Please design the disc that runs on the inside of a rubber track. Two share each axle, one either side of the track's lugs; a machine has twelve, so we need 2,400 a year.

Datum is the track's middle plane. The lugs reach 24 mm out from it and 11 mm in from the belt. The belt's inner face runs 49 mm from the axle, and its rubber gives 1 mm under full load. The belt's edge is at 50 mm. The fixed axle is 12 mm and clamps whatever sits on it between 15 and 42 mm. A cap closes the outside: 58 mm across, with a 27.7 mm spigot 3.5 mm long that must reach the 42 mm plane. Three 4.2 mm self-tapping screws on a 46 mm circle hold it, reaching 13 mm in.

Load is 0.6 kN radial, plus 250 N sideways at the rim. Mud, grit, no greasing.

Grit and wet rubber suit a solid plastic disc that can't rust, so it is turned from HDPE bar: 100 mm across, from 25 to 47 mm. That clears the lugs by 1 mm and stays inside the belt's edge.

Side load makes a moment of 250 N × 50 mm = 12.5 N m. Two sealed 12 × 28 × 8 bearings fill the ends of the clamped length, 19 mm apart, and take it as about 660 N each. To reach the inner one, a nave 42 mm across runs in to 15 mm, well below the lug tips.

The bearing bores are 27.8 mm, a 0.2 mm press. A web with a 24 mm hole stands between the outer rings and holds them sideways if heat loosens the press.

The outer face is dished 1.5 mm within 80 mm, which puts the cap's seat at 45.5 mm. Three 3.2 mm pilots, 15 mm deep, take its screws.

CAD program (CadQuery, mm):

```python
"""Road wheel."""

import math
import cadquery as cq

BOGIE_DROP = 39
EDGE = 0.5  # lead-in on turned edges
BELT_T = 6
BAR_H = 4
BLOCK_H = 7
TRACK_T = BELT_T + BAR_H + BLOCK_H
BEARING_6001 = (12, 28, 8)
TUBE_W = 40
TUBE_H = 20
THICK_WALL = 3
THICK_PLATE_T = 8
RAIL_Z = 120
CROSS_Z = RAIL_Z + TUBE_H
FOOT_Z = CROSS_Z - TUBE_H / 2 + THICK_WALL
BEAM_Z = FOOT_Z - THICK_PLATE_T - TUBE_W / 2
WHEEL_Z = BEAM_Z - BOGIE_DROP
SINK = 1  # road wheels and carrier rollers are drawn this far into the rubber, as a road wheel sits under the full payload
PATH_R = WHEEL_Z - TRACK_T
WHEEL_D = 2 * (PATH_R + SINK)
DISC_T, RIM_EDGE = 22, 1.5
WHEEL_IN = 25  # inner face of every disc: the lugs run between them
WHEEL_OUT = WHEEL_IN + DISC_T
DISH_D, DISH_DEPTH = 80, 1.5
NAVE_IN, NAVE_WALL = 15, 7  # a nave on the inner face of a capped disc sets its two bearings well apart
WHEEL_SEATS = (NAVE_IN, 34)
SHOULDER = 2  # what a shoulder takes of a bearing's ring
WEB_PLAY = 0.1  # between a disc's web and each outer ring
PLASTIC_GRIP = 0.2  # a bearing's press in a disc, tight up to 50 C; web, spacer and cap hold the ring sideways
CAP_SCREWS, CAP_SCREW_R = 3, 23
CAP_PILOT = 3.2
CAP_PILOT_DEPTH = 15


def chamfered(corners):
    """Corners (diameter, z) or (diameter, z, chamfer) of a half section, as plain points (diameter, z)."""
    points = []
    for before, (d, z, *edge), after in zip(corners[-1:] + corners[:-1], corners, corners[1:] + corners[:1]):
        if not edge:
            points.append((d, z))
            continue
        for other in (before, after):
            share = edge[0] / math.hypot((other[0] - d) / 2, other[1] - z)
            points.append((d + (other[0] - d) * share, z + (other[1] - z) * share))
    return points


def turned(corners):
    points = [(d / 2, z) for d, z in chamfered(corners)]
    return cq.Workplane("XZ").polyline(points).close().revolve(360, (0, 0), (0, 1))


def polar(radius, degrees):
    return radius * math.cos(math.radians(degrees)), radius * math.sin(math.radians(degrees))


def circle_of(radius, count, start=0):
    return [polar(radius, start + 360 * k / count) for k in range(count)]


def drill_section(d, depth):
    """A blind hole down from z = 0, with the point of a 118 degree drill."""
    return [(0, -depth - d / 2 / math.tan(math.radians(59))), (d, -depth), (d, 0), (0, 0)]


def seat_d(bearing):
    return bearing[1] - PLASTIC_GRIP


def disc_section(d, outer, bearing, seats, dish=0):
    """A disc on two bearings, one from each face, which shut its web in; their inner rings are clamped on a spacer."""
    bore, web, nave = seat_d(bearing), bearing[1] - 2 * SHOULDER, bearing[1] + 2 * NAVE_WALL
    web_start, web_end = seats[0] + bearing[2] + WEB_PLAY, seats[1] - WEB_PLAY
    back = [(nave, seats[0], EDGE), (nave, WHEEL_IN, RIM_EDGE)] if seats[0] < WHEEL_IN else []
    face = [(DISH_D, outer, EDGE), (DISH_D, outer - dish)] if dish else []
    return [(bore, seats[0], EDGE), *back, (d, WHEEL_IN, RIM_EDGE), (d, outer, RIM_EDGE), *face, (bore, outer - dish, EDGE),
            (bore, web_end), (web, web_end), (web, web_start), (bore, web_start)]


ROAD_WHEEL = disc_section(WHEEL_D, WHEEL_OUT, BEARING_6001, WHEEL_SEATS, DISH_DEPTH)
CAP_HOLES = circle_of(CAP_SCREW_R, CAP_SCREWS)
WHEEL_FACE = WHEEL_OUT - DISH_DEPTH  # where the cap lies

wheel = turned(ROAD_WHEEL)
pilot = turned(drill_section(CAP_PILOT, CAP_PILOT_DEPTH))
for x, y in CAP_HOLES:
    wheel = wheel.cut(pilot.translate((x, y, WHEEL_FACE)))

result = wheel
```
